This upright carries the drive ends of two shafts in the welded frame of an indoor 12 kV switch, and bolts the frame to a cubicle partition. Measure from the main shaft's axis and the upright's inner face, where the cross members are welded on; they reach 35 mm before the axis and up to 39 behind it, 200 above and 250 below. The partition's face is 35 behind the axis, with M12 bolts 150 above and below it, 30 outboard. Pressed bushes, 33.08 mm across the seat, sit on the axis and on a second one, 8 forward and 210 below. An M12 earth bolt passes 8 forward and 100 above. Two 12 mm guide spigots sit 14.2 forward, 58.3 below, and 14.2 behind, 61.7 below. Each bush takes up to 7.8 kN, when its shaft is driven against a stop with 160 N m. We need 1,000 a year.

The upright has to offer one face to the shafts and another, square to it, to the partition, so a folded angle does both jobs. I cut it by laser from 4 mm mild steel, which welds well, and fold it once with a 4 mm inside radius. The web is 70 x 450 mm: from the partition's face to the front of the cross members, and as high as they reach. The flange is 50 wide, which leaves 13.5 mm of steel outside the mounting slots.

The slots are 13 x 25, long side upright, so that a fitter can level the frame on its bolts. They start well clear of the bend. The two bush seats are 33 mm holes. A laser holds about 0.1 mm, too coarse for a press of 0.08, so I cut these two at 32.5 and ream them to 33 H8. 7.8 kN on 33 x 4 mm is 59 MPa. The lower seat has 10.5 mm of steel in front of it, and 7.8 kN on two sections of 10.5 x 4 mm is 93 MPa in shear, where mild steel yields at about 135; so the web needs no boss. The guide holes are 12.1 mm, a close fit that places the spigots for welding, and the earth bolt gets 13.

CAD program (CadQuery, mm):

```python
"""Drive side, drawn upside down: x points forward, y down, and z outward from the web's inner face.

The main shaft's axis is at x = y = 0. FRAME_Y and MOUNT_Y count from the frame's middle.
"""

from math import cos, radians, sin
import cadquery as cq

SHAFT_Z = 250
CLEAR = {8: 8.5, 10: 11, 12: 13, 16: 17.5}  # bolt holes
FRAME_H, FRAME_X, FRAME_Y, FRAME_T, FLANGE = 450, 35, 350, 4, 50  # FRAME_Y: inner face of a side member
FRAME_TOP = FRAME_H - SHAFT_Z
MOUNT_Y, MOUNT_Z, MOUNT_SLOT = 380, 150, (25, 13)  # M12 on 760 x 300
EARTH_BOLT_Z = 100
EARTH_X, EARTH_Z = 8, -210
SEAT_D = 33
GUIDE_Z = -60
GUIDE_PITCH = 28.7
GUIDE_LEAN = 7
GUIDE_D = 12
GUIDES = [(s * GUIDE_PITCH / 2 * cos(radians(GUIDE_LEAN)), GUIDE_Z + s * GUIDE_PITCH / 2 * sin(radians(GUIDE_LEAN))) for s in (-1, 1)]
SIDES = (-1, 1)
MID_Y = FRAME_H / 2 - FRAME_TOP

# Folded sheet: the web lies on XY, the flange stands at -x
side = (
    cq.Workplane("XZ", origin=(0, MID_Y, 0))
    .polyline([
        (FRAME_X, 0),
        (-FRAME_X, 0),
        (-FRAME_X, FLANGE),
        (-FRAME_X + FRAME_T, FLANGE),
        (-FRAME_X + FRAME_T, FRAME_T),
        (FRAME_X, FRAME_T),
    ])
    .close()
    .extrude(FRAME_H / 2, both=True)
    .edges(cq.selectors.NearestToPointSelector((-FRAME_X, MID_Y, 0)))
    .fillet(2 * FRAME_T)
    .edges(cq.selectors.NearestToPointSelector((-FRAME_X + FRAME_T, MID_Y, FRAME_T)))
    .fillet(FRAME_T)
)

# Mounting slots in the flange
slots = (
    cq.Workplane("YZ")
    .pushPoints([(s * MOUNT_Z, MOUNT_Y - FRAME_Y) for s in SIDES])
    .slot2D(*MOUNT_SLOT)
    .extrude(-FRAME_X)
)

# Holes in the web
result = (
    side.cut(slots)
    .copyWorkplane(cq.Workplane("XY", origin=(0, 0, FRAME_T)))
    .pushPoints([(0, 0), (EARTH_X, -EARTH_Z)])
    .hole(SEAT_D)
    .pushPoints([(EARTH_X, -EARTH_BOLT_Z)])
    .hole(CLEAR[12])
    .pushPoints([(x, -z) for x, z in GUIDES])
    .hole(GUIDE_D + 0.1)
)
```
